The base of a home stepper has a front and a rear cross tube, joined by one member on the centreline. Design that member. Datum: the axis of the upright socket, and the floor.

- The rear cross tube is 60 wide and 25 high, 3 mm above the floor. Its front face is 350 mm behind the datum.
- The front cross tube comes as two halves of the same section, centred on the datum. They are welded on from the sides, 30 mm off the centreline.
- A plate welded on 30 mm ahead of the datum carries a hinge bracket.
- On top, 28 mm above the floor, stand the 65 mm socket and, behind it, a guide tube 25 mm wide.
- Load: a 1000 N user centred 286 mm behind the datum, so the floor pushes up on the rear tube with about 750 N.
- Indoor use.
- 20,000 a year.

The member must lie flush with both cross tubes, so its outside is 60 x 25 mm, and it runs 380 mm from the front plate to the rear tube. Running it through under the socket puts the upright on one continuous piece, and the front tube's halves meet its sides.

The floor's 750 N acts about 347 mm behind the socket's rear face: 260 N m. With a 2.5 mm wall the section modulus is about 3,200 mm³, which gives about 80 MPa. A 1.5 mm wall would give about 120 MPa, before the welds and any twist from a user on one pedal. I keep 2.5 mm and use S355 for margin.

It is stock rectangular tube, sawn square. Welding closes both ends, so a 4 mm vent is drilled halfway along the underside, where it is out of sight and can drain.

The part in CadQuery (millimetres):

```python
"""Spine. The origin is the middle of its front end, 30 mm ahead of the socket's axis and 15.5 mm above the floor; z runs rearward and y up."""

import cadquery as cq

BASE_TUBE = (60, 25, 1.5, 3)
SPINE_TUBE = (60, 25, 2.5, 4)
REAR_X = -380
SPINE_L = -REAR_X  # the spine runs on under the socket, and the front tubes are welded to its sides
SPINE_HOLES = [((0, -BASE_TUBE[1] / 2, SPINE_L / 2), (0, 1, 0), 4, 4)]  # vent

w, h, wall, r = SPINE_TUBE
bore = (
    cq.Workplane("XY")
    .rect(w - 2 * wall, h - 2 * wall)
    .extrude(SPINE_L)
    .edges("|Z")
    .fillet(r - wall)
)
tube = cq.Workplane("XY").rect(w, h).extrude(SPINE_L).edges("|Z").fillet(r).cut(bore)

for mouth, direction, d, depth in SPINE_HOLES:
    plane = cq.Plane(origin=mouth, xDir=(1, 0, 0), normal=direction)
    tube = tube.cut(cq.Workplane(plane).circle(d / 2).extrude(depth))

result = tube
```
